- Sits across a drone's battery, between the front housing, which rain can enter, and the lithium cells. It keeps splashes off the cells and cushions their front ends.
- Datum: the battery's centreline.
- The sleeve round it measures 91 × 41.2 mm inside, with 0.5 mm corners.
- Behind: a stack of cells 90 mm wide and 31.8 mm high, centred.
- In front: two upright posts, 6 mm wide, at x ±32, and the housing's rim, 1 mm thick, which runs round inside the sleeve. Posts and rim end 2 mm ahead of the cells, and the cells must not rattle between the posts and the rear stop.
- Three wires, Ø0.8 mm side by side, pass through at x 41, 17.5 mm up.
- The cells swell and shrink a little in use.
- 250 a year.

One soft sheet can do both jobs, seal and buffer, so I make it of closed-cell foam; an open-cell one would soak up water and hold it against the cells.

It is 3 mm thick. The posts squeeze it to 2 mm, by a third of its thickness, and that keeps a light push on the cells while they swell and shrink. It fills the sleeve from wall to wall, 91 × 41.2 mm, and the housing's rim meets its edge all round. But above and below the stack the sheet's outer 4.7 mm has nothing behind it, so there the rim bends the foam back instead of squeezing it, and the foam alone seals weakly. I therefore run a bead of neutral-cure silicone round the sheet's edge, against the sleeve, and the housing goes on while it is wet, so that the rim beds in it.

The wires pass through a slot of 4.5 × 2.2 mm. It lies wholly above the cell stack, 0.5 mm clear of it, so the cells don't pinch the wires. But the wires alone leave about 7 mm² of it open, and water that came through would land on the stack, which the sheet must keep dry. So the slot is filled with the same silicone once the wires are through, before the housing goes on. Bead and filling are put in at assembly; the model below shows the sheet as it is cut, with its slot open.

The laser cuts outline and slot together. The sheet is stuck to the stack before that goes into the sleeve.

CAD program (CadQuery, mm):

```python
"""Splash wall, drawn flat about the battery's centreline: x across, y up, z forward from the cells' front ends."""

import cadquery as cq

PACK_W = 93
PACK_H = 43.2
PACK_R = 1.5
SLEEVE_WALL = 1
BUMPER_T = 3
GAUGE_LEAD = (41, 17.5)


def splash_wall():
    """It shuts the sleeve against the front housing, and cushions the cells' front ends."""
    return (
        cq.Workplane("XY")
        .rect(PACK_W - 2 * SLEEVE_WALL, PACK_H - 2 * SLEEVE_WALL)
        .extrude(BUMPER_T)
        .edges("|Z")
        .fillet(PACK_R - SLEEVE_WALL)
        .cut(
            cq.Workplane("XY")
            .center(*GAUGE_LEAD)
            .slot2D(4.5, 2.2)  # filled with silicone once the wires are through
            .extrude(BUMPER_T)
        )
    )


result = splash_wall()
```
